This body holds a robot leg's upright air cylinder and guides its two rods. Datum: the cylinder's axis and its lower cap's face; z up, x outward, y along travel.

- Cylinder: cap 30 mm across; below it an M22 nose, 22 mm long, with an 8 mm nut. The nut's box spanner is 35 mm across. An air port faces −x at z 9.
- Rods: 10 mm, at y ±29, in bushes 12 mm across and 12 long behind wipers 14 across and 3 thick.
- Arm bracket, at y 40: M5 screws at x ±12, z −12 and 24, reaching 8 mm in; 5 mm dowels at x ±12, z 6. On the other leg it is at y −40.
- Position sensor, on the face x 17: M4 screws at y ±29, z −3 and 45, reaching 6 mm in.
- The rods' end plate rises to z −90.
- The ground, at z −370, pushes 155 N along travel.
- Dusty. Two a year, one part for both legs.

Rods, cylinder and bracket must line up, so one milled block of 6061 carries them all, 34 × 80 mm and 116 mm long, from z −53 to 63.

It is an H. The cylinder's nose passes a 22.5 mm hole in a 14 mm web, which is the nose's 22 mm less the nut's 8. The gaps above and below are 37 mm wide, for the 35 mm spanner, and leave the air port open.

Each rod has a bush near either end, 98 mm apart between middles. With 155 N acting 326 mm below the lower ones, these take 335 N each, or 2.8 MPa on 10 × 12 mm. Between the bushes the bore opens to 11 mm, so the rod touches nothing else.

The M5 holes at x ±12 pass on either side of the rods' bores. The M4 holes open into these bores 11.5 mm in, so their screws, which reach 6 mm, stay clear of the rods; longer ones could jam them. Both narrow faces have the same threads and dowel holes, so one part serves both legs.

The model, in CadQuery:

```python
"""Guide block."""

import cadquery as cq

PITCH = {3: 0.5, 4: 0.7, 5: 0.8, 6: 1.0, 8: 1.25, 10: 1.5, 12: 1.75}
LEAD_IN = 0.5
NOSE_D = 22
NOSE_L = 22
NOSE_NUT_T = 8
WIDTH, FRONT, REAR, GAP = 80, -53, 63, 37
MOUNT_AT, ROD_AT = 6, 29
RELIEF_D, BUSH_D, BUSH_L, WIPER_D = 11, 12, 12, 14
BLOCK_T, BLOCK_BEVEL, BLOCK_CORNER_R = 34, 1, 3.5  # the gaps take the nose nut's box spanner, 35 across
BLOCK_WEB, NOSE_HOLE = NOSE_L - NOSE_NUT_T, NOSE_D + 0.5
BLOCK_GROOVE_AT, BLOCK_GROOVE_W, BLOCK_GROOVE_DEEP = 5, 3, 0.8
WIPER_T = 3
MOUNT_HOLES, MOUNT_THREAD = [(x, y) for x in (-12, 12) for y in (-18, 18)], 10
MOUNT_D = 5
DOWELS = [(-12, 0), (12, 0)]
DOWEL_D = 5
DOWEL_HOLE = 8
POT_FEET, POT_FOOT_AT = (43, 91), 29
POT_FRONT = -46
POT_SCREWS = [(s * POT_FOOT_AT, POT_FRONT + z) for z in POT_FEET for s in (-1, 1)]


def block_section():
    """Seen along the rods: bevelled edges, and two grooves in each narrow face."""
    return (
        cq.Workplane("XY", origin=(0, 0, FRONT))
        .rect(BLOCK_T, WIDTH)
        .extrude(REAR - FRONT)
        .edges("|Z")
        .chamfer(BLOCK_BEVEL)
        .rarray(2 * BLOCK_GROOVE_AT, WIDTH, 2, 2)
        .rect(BLOCK_GROOVE_W, 2 * BLOCK_GROOVE_DEEP)
        .cutBlind(REAR - FRONT)
    )


def block_gaps():
    """From and to along z, below and above the web. Both gaps run out past the block's ends."""
    return [(FRONT - GAP / 2, -BLOCK_WEB), (0, REAR + GAP / 2)]


def rod_bore():
    """Relief, with a bush and a wiper seat at each end."""
    relief, bush, wiper = RELIEF_D / 2, BUSH_D / 2, WIPER_D / 2
    mouth = [
        (0, 0),
        (wiper + LEAD_IN, 0),
        (wiper, LEAD_IN),
        (wiper, WIPER_T),
        (bush + LEAD_IN, WIPER_T),
        (bush, WIPER_T + LEAD_IN),
        (bush, WIPER_T + BUSH_L),
        (relief, WIPER_T + BUSH_L),
    ]
    profile = [(r, FRONT + z) for r, z in mouth] + [(r, REAR - z) for r, z in reversed(mouth)]
    return cq.Workplane("XZ").polyline(profile).close().revolve(360, (0, 0, 0), (0, 1, 0))


def guide_block():
    """H-shaped block with mounting holes in its narrow faces. The cylinder is turned with its ports inward, and its own nut clamps it to the web."""
    body = block_section()
    for z0, z1 in block_gaps():
        gap = (
            cq.Workplane("XY")
            .box(2 * BLOCK_T, GAP, z1 - z0)
            .edges("|X")
            .fillet(BLOCK_CORNER_R)
            .translate((0, 0, (z0 + z1) / 2))
        )
        body = body.cut(gap)

    body = body.copyWorkplane(cq.Workplane("XY")).pushPoints([(0, 0)]).hole(NOSE_HOLE, BLOCK_WEB)

    for y in (-ROD_AT, ROD_AT):
        body = body.cut(rod_bore().translate((0, y, 0)))

    for s in (-1, 1):
        narrow_face = cq.Workplane(
            cq.Plane(origin=(0, s * WIDTH / 2, MOUNT_AT), xDir=(-s, 0, 0), normal=(0, s, 0))
        )
        for points, d, depth in (
            (MOUNT_HOLES, MOUNT_D, MOUNT_THREAD),
            (MOUNT_HOLES, MOUNT_D - PITCH[MOUNT_D], MOUNT_THREAD + 2 * PITCH[MOUNT_D]),
            (DOWELS, DOWEL_D, DOWEL_HOLE),
            (DOWELS, DOWEL_D - 0.1, DOWEL_HOLE + 2),
        ):
            body = body.copyWorkplane(narrow_face).pushPoints(points).hole(d, depth)

    return (
        body.copyWorkplane(cq.Workplane("YZ", origin=(BLOCK_T / 2, 0, 0)))
        .pushPoints(POT_SCREWS)
        .hole(4, BLOCK_T / 2)
    )


result = guide_block()
```
